Design the chassis of an earthed control box for a welding positioner, 600 a year. A folded 1.2 mm cover closes the top and left side; together, without the cover's eave and louvres, they measure 120 wide, 272 deep and 234 high.

From the front bottom corner of the right wall, y back and z up, in mm:

- That wall hangs on three pegs at (35, 206.5), (155, 206.5) and (95, 62.5): neck 6, head 10.
- It carries a 24 V supply, 215 × 115 × 30, on four M4 screws, 150 × 50 apart, centred at (159.5, 127.5).
- Cover screws, M3: left side at y 13 and 259, z 14 and 218; top, 13 from the wall, at y 24 and 248.

Front: six 12 mm controls, one 8 mm potentiometer, a 45 × 45 timer. Rear: mains inlet 27.5 × 32, two 20 mm sockets. Floor: a board on four standoffs, 100 × 50 apart, and two M4 earth studs.

One sheet gives the right wall, floor, front and rear. It is 1.2 mm DC01, punched flat and folded, which needs no dedicated die at 600 a year and makes one earthed piece of all four panels.

The right wall is the base of the blank, because it hangs on the pegs and carries the supply. Each peg gets a keyhole: an 11 mm entry for the 10 mm head, and a 7 mm slot for the neck.

Lips 20 mm wide edge the open side and the top. They hold 4.2 mm holes for clinch nuts, since 1.2 mm sheet is too thin for an M3 thread. Floor and top lip stop 6.2 mm short of the front and rear panels, and the corners are relieved, so the bends do not meet.

The controls stand in three columns 32 mm apart, with knob and timer below. The supply starts 52 mm behind the front, clear of the switches' terminals.

The part in CadQuery (millimetres):

```python
"""Box chassis. x runs from the closed box's left side, so the right wall's outer face is at x = 120; y and z are the brief's."""

import cadquery as cq

CLEAR = {3: 3.4, 4: 4.5, 6: 6.6, 8: 9, 10: 11}  # clearance holes by thread
PEGS = [(-60, -112), (60, -112), (0, -256)]  # y and z from the positioner's tilt axis; the earthed control box can hang on them, so they are of insulating laminate
BOX_W = 120
BOX_D = 272
BOX_H = 234
SHEET = 1.2
LIP = 20
LIP_SCREW = 13
LIP_RELIEF = 5
CLINCH_HOLE = 4.2
FLOOR_EDGE = 3.5
CORNER_RELIEF = 3
SIDE_SCREWS = [(y, z) for y in (LIP_SCREW, BOX_D - LIP_SCREW) for z in (14, BOX_H - 16)]
TOP_SCREWS = [(BOX_W - LIP_SCREW, y) for y in (24, BOX_D - 24)]
PANEL_X, PANEL_PITCH, TOP_ROW, MID_ROW = BOX_W / 2, 32, 200, 155
LAMP_AT, RESET_AT = (PANEL_X - PANEL_PITCH, TOP_ROW), (PANEL_X, TOP_ROW)
TOGGLES = {"power": (PANEL_X + PANEL_PITCH, TOP_ROW), "mode": (PANEL_X - PANEL_PITCH, MID_ROW), "run": (PANEL_X, MID_ROW), "direction": (PANEL_X + PANEL_PITCH, MID_ROW)}
KNOB_AT, TIMER_AT, TIMER_CUT, BUSH_HOLE, POT_HOLE = (PANEL_X, 109), (PANEL_X, 38), 45, 12.2, 8.2
INLET_AT, INLET_CUT, SOCKET_HOLE = (PANEL_X, 50), (27.5, 32), 20.2  # IEC 60320 C14 and GX20
MOTOR_SOCKET_AT, PEDAL_SOCKET_AT = (68, 125), (30, 125)
KEYHOLE, KEYHOLE_SLOT, KEYHOLE_L = 11, 7, 12
HUNG_AT = (-95, -312)  # the box's front bottom corner from the same axis, with the pegs midway along their keyholes
KEYHOLES = [(y - HUNG_AT[0], z - HUNG_AT[1]) for y, z in PEGS]
BOARD_L = 110
BOARD_W = 60
BOARD_INSET = 5
BOARD_AT = (52, 160)
STANDOFF_D = 4.2
BOARD_HOLES = [(a * (BOARD_L / 2 - BOARD_INSET), b * (BOARD_W / 2 - BOARD_INSET)) for a in (-1, 1) for b in (-1, 1)]
SUPPLY_AT = (159.5, 127.5)
SUPPLY_HOLES = [(a * 75, b * 25) for a in (-1, 1) for b in (-1, 1)]
EARTH_STUDS = [(14, 226), (46, 234)]
EARTH_D = 4
WALL_X, CHASSIS_H, BEND = BOX_W - SHEET, BOX_H - SHEET, 2 * SHEET  # BEND: outside radius
PANEL_H = CHASSIS_H - 0.3
FLANGE_FROM = BEND + LIP_RELIEF  # the floor and the top lip stop this far from the outer faces of the front and rear panels
FRONT, REAR = cq.Plane.named("XZ"), cq.Plane.named("XZ", (0, BOX_D, 0))  # both in x and z
FRONT_HOLES = [(at, BUSH_HOLE) for at in (LAMP_AT, RESET_AT, *TOGGLES.values())] + [(KNOB_AT, POT_HOLE)]
STANDOFFS = [(BOARD_AT[0] + v, BOARD_AT[1] - u) for u, v in BOARD_HOLES]
SUPPLY_SCREWS = [(SUPPLY_AT[0] + u, SUPPLY_AT[1] + v) for u, v in SUPPLY_HOLES]


# front, right and rear walls with the side lips
plan = (
    cq.Workplane(origin=(SHEET, 0, 0))
    .box(BOX_W - SHEET, BOX_D, PANEL_H, centered=False)
    .edges("|Z")
    .fillet(BEND)
    .faces("|Z")
    .shell(-SHEET)
    .cut(cq.Workplane(origin=(SHEET, LIP, 0)).box(SHEET, BOX_D - 2 * LIP, PANEL_H, centered=False))
)

# floor, right wall and top lip
across_l = BOX_D - 2 * FLANGE_FROM
across = (
    cq.Workplane(origin=(FLOOR_EDGE, FLANGE_FROM, 0))
    .box(BOX_W - FLOOR_EDGE, across_l, CHASSIS_H, centered=False)
    .edges("|Y and >X")
    .fillet(BEND)
    .faces("<X or |Y")
    .shell(-SHEET)
    .cut(
        cq.Workplane(origin=(FLOOR_EDGE, FLANGE_FROM, CHASSIS_H - SHEET))
        .box(BOX_W - LIP - FLOOR_EDGE, across_l, SHEET, centered=False)
    )
)

corner_reliefs = (
    cq.Workplane()
    .pushPoints([(BOX_W, BOX_D / 2, 0), (BOX_W, BOX_D / 2, CHASSIS_H)])
    .box(2 * CORNER_RELIEF, 2 * BOX_D, 2 * CORNER_RELIEF)
)
# room for the cover's bend
bend_relief = cq.Workplane(origin=(SHEET, BOX_D / 2, CHASSIS_H)).box(2 * LIP_RELIEF, 2 * BOX_D, 2 * BEND)
chassis = plan.cut(corner_reliefs).cut(bend_relief).union(across)

# front panel
for at, d in FRONT_HOLES:
    chassis = chassis.cut(cq.Workplane(FRONT).center(*at).circle(d / 2).extrude(-SHEET))
chassis = chassis.cut(cq.Workplane(FRONT).center(*TIMER_AT).rect(TIMER_CUT, TIMER_CUT).extrude(-SHEET))

# rear panel
chassis = chassis.cut(
    cq.Workplane(REAR).pushPoints([MOTOR_SOCKET_AT, PEDAL_SOCKET_AT]).circle(SOCKET_HOLE / 2).extrude(SHEET)
).cut(cq.Workplane(REAR).center(*INLET_AT).rect(*INLET_CUT).extrude(SHEET))

# right wall
wall = cq.Workplane("YZ", origin=(WALL_X, 0, 0))
chassis = (
    chassis.cut(wall.pushPoints(KEYHOLES).slot2D(KEYHOLE_L + KEYHOLE_SLOT, KEYHOLE_SLOT, 90).extrude(SHEET))
    .cut(wall.pushPoints([(y, z - KEYHOLE_L / 2) for y, z in KEYHOLES]).circle(KEYHOLE / 2).extrude(SHEET))
    .cut(wall.pushPoints(SUPPLY_SCREWS).circle(CLEAR[4] / 2).extrude(SHEET))
)

# floor
chassis = chassis.cut(cq.Workplane().pushPoints(STANDOFFS).circle(STANDOFF_D / 2).extrude(SHEET)).cut(
    cq.Workplane().pushPoints(EARTH_STUDS).circle(EARTH_D / 2).extrude(SHEET)
)

# clinch nuts in the lips
chassis = chassis.cut(
    cq.Workplane("YZ", origin=(SHEET, 0, 0)).pushPoints(SIDE_SCREWS).circle(CLINCH_HOLE / 2).extrude(SHEET)
).cut(
    cq.Workplane(origin=(0, 0, CHASSIS_H)).pushPoints(TOP_SCREWS).circle(CLINCH_HOLE / 2).extrude(-SHEET)
)

result = chassis
```
